Inside the lamp mast of a disinfection robot, one member has to carry the head (under 4 kg), throw the UV-C light of three lamps outward and keep a cable out of that light. On the mast's axis runs a fog pipe of 63 mm; the lamps, 26 mm thick, stand round it at a 66 mm radius, 120 degrees apart, and their upper caps, 32 mm across, are each fixed by an M3 screw 289.5 mm above the mast's foot. Foot and head, 337 mm apart, each take three M5 screws at a 48 mm radius, midway between the lamps; a slotted tube of 121 mm bore surrounds it all, a 4 mm lead passes at a 46 mm radius, and 300 are needed a year.

The section is the same from foot to head, so one extrusion can do all three jobs. At 300 a year that is about 100 m of profile. Aluminium reflects 254 nm light when polished, and the light doesn't age it as it does plastics.

A core with a 66 mm bore leaves the pipe 1.5 mm all round. Behind each lamp lies a flute of 24 mm radius. Its floor is 50 mm from the axis, where the 32 mm caps rest against it.

Three ports in the profile are tapped M5 at both ends, so no brackets are needed. A 6 mm rib behind each flute gives the cap's M3 screw 9 mm of thread without breaking into the core. The lead runs in the space between core, flutes and tube.

The greatest diameter is 119.8 mm, which leaves 0.6 mm a side in the tube. Walls are mostly 2.5 mm.

CAD program (CadQuery, mm):

```python
"""Spine."""

import math
import cadquery as cq

PAD_GAP = 2
COLLAR_TOP = 895
MAST_LAMP_R, MAST_LAMP_Z, MAST_LAMP_LENGTH = 66, 940, 246
CAP_D = 32
CAP_H = 17
CAP_SEAT = 8
LAMP_ANGLES = (-90, 30, 150)
FOOT_T = 8
MAST_Z, MAST_TOP, MAST_D, MAST_WALL = COLLAR_TOP + FOOT_T, 1240, 127, 3
FLUTE_R, PORT_R, PORT_ANGLES, SPINE_PLAY = 24, 48, (90, 210, 330), 0.6  # spine, and its play a side in the tube
RISER_D = 63
PITCH = {3: 0.5, 4: 0.7, 5: 0.8, 6: 1, 8: 1.25}


def polar(r, degrees):
    return r * math.cos(math.radians(degrees)), r * math.sin(math.radians(degrees))


def tapped(plane, m, depth):
    """Blind tapped hole; the drill runs three pitches further."""
    thread = cq.Workplane(plane).circle(m / 2).extrude(-depth)
    drill = cq.Workplane(plane).circle((m - PITCH[m]) / 2).extrude(-(depth + 3 * PITCH[m]))
    return thread.union(drill)


CAP_Z = MAST_LAMP_Z + MAST_LAMP_LENGTH + PAD_GAP - CAP_SEAT
CAP_SCREW_Z = (CAP_H + CAP_SEAT) / 2
MAST_LENGTH = MAST_TOP - MAST_Z
FLUTE_FLOOR = MAST_LAMP_R - CAP_D / 2
SPINE_TAPS = [
    cq.Plane(
        origin=(*polar(FLUTE_FLOOR + 1, a), CAP_Z + CAP_SCREW_Z - MAST_Z),
        xDir=(0, 0, 1),
        normal=(*polar(1, a), 0),
    )
    for a in LAMP_ANGLES
]


def spine_section():
    """A core round the riser, three flutes that reflect the lamps, and three screw ports."""
    reach, centre, core = MAST_D / 2 - MAST_WALL - SPINE_PLAY, FLUTE_FLOOR + FLUTE_R, RISER_D / 2 + 1.5
    return (
        cq.Sketch()
        .circle(core + 2.5)
        .parray(centre, LAMP_ANGLES[0], 360, 3).circle(FLUTE_R + 2.5).reset()
        .parray(PORT_R, PORT_ANGLES[0], 360, 3).circle(5.5).reset()
        .parray(centre / 2, LAMP_ANGLES[0], 360, 3).rect(centre, 6).reset()
        .parray(centre / 2, PORT_ANGLES[0], 360, 3).rect(centre, 3).reset()
        .circle(reach, mode="i")
        .circle(core, mode="s")
        .parray(centre, LAMP_ANGLES[0], 360, 3).circle(FLUTE_R, mode="s").reset()
        .parray(PORT_R, PORT_ANGLES[0], 360, 3).circle(2.1, mode="s").reset()
        .clean()
    )


spine = cq.Workplane("XY").placeSketch(spine_section()).extrude(MAST_LENGTH)

# M5 threads in both ends of the screw ports, which are already at drill size
port_taps = cq.Workplane("XY").polarArray(PORT_R, PORT_ANGLES[0], 360, 3).circle(5 / 2).extrude(14)
spine = spine.cut(port_taps).cut(port_taps.translate((0, 0, MAST_LENGTH - 14)))

for plane in SPINE_TAPS:
    spine = spine.cut(tapped(plane, 3, 10))

result = spine
```
